Air leaves the dust bin of a robot vacuum cleaner through an opening 46 mm wide and 21 mm high in its rear wall, and this part seals that opening against the fan's hood. Wall and hood face are parallel, lean 10° from upright and stand 2.8 mm apart, measured level, when the bin is home; the bin is pushed straight down by hand with about 10 N and lifted straight out again, every day. Fine dust and about 1 kPa of suction; 50,000 a year.

A bin that slides down past its seal would normally rub it off. Here the lean helps: each millimetre of lift opens the gap by sin 10° = 0.17 mm, so the bin only presses on the foam over its last 7 mm.

Square to the faces the gap is 2.8 × cos 10° = 2.76 mm. A 4 mm ring is squeezed by 1.24 mm, or 31%, enough to take up moulding errors. Soft polyurethane sealing foam gives that much under about 10 kPa. On some 690 mm² this makes 7 N, of which only 7 × sin 10° = 1.2 N pushes the bin upward.

The hole is 47 by 22 mm, about the size of the opening, and the ring is 4.5 mm wide. It is cut from self-adhesive sheet on a steel-rule die and stuck to the hood, so it stays behind when the bin is washed.

The part in build123d (millimetres):

```python
"""Outlet gasket."""

import math
from build123d import *

OUTLET_W = 46
OUTLET_Z0 = 27.5
OUTLET_Z1 = 48.5
OUTLET_GASKET_T = 4
SUBTRACT = Mode.SUBTRACT


def contour(*corners):
    """A face within corners (x, y), or (x, y, radius) where the corner is round."""
    points, runs = [Vector(c[0], c[1]) for c in corners], []
    for k, corner in enumerate(corners):
        p, r = points[k], corner[2] if len(corner) > 2 else 0
        a, b = (points[k - 1] - p).normalized(), (points[(k + 1) % len(points)] - p).normalized()
        half = math.radians(a.get_angle(b)) / 2
        runs.append((p + a * (r / math.tan(half)), p + (a + b).normalized() * (r / math.sin(half) - r), p + b * (r / math.tan(half))) if r else (p,))
    edges = []
    for run, following in zip(runs, runs[1:] + runs[:1]):
        if len(run) > 1:
            edges.append(Edge.make_three_point_arc(*run))
        if (following[0] - run[-1]).length > 1e-6:
            edges.append(Edge.make_line(run[-1], following[0]))
    face = Face(Wire(edges))
    return face if face.normal_at().Z > 0 else -face


def oblong(x0, x1, y0, y1, r=0):
    return contour((x0, y0, r), (x1, y0, r), (x1, y1, r), (x0, y1, r))


def centred(w, l, r=0, at=(0, 0)):
    return oblong(at[0] - w / 2, at[0] + w / 2, at[1] - l / 2, at[1] + l / 2, r)


outer = centred(OUTLET_W + 10, OUTLET_Z1 - OUTLET_Z0 + 10, 4)
inner = centred(OUTLET_W + 1, OUTLET_Z1 - OUTLET_Z0 + 1, 2)
thickness = OUTLET_GASKET_T

with BuildPart() as ring:
    with BuildSketch():
        add(outer)
        add(inner, mode=SUBTRACT)
    extrude(amount=thickness)

result = ring.part
```
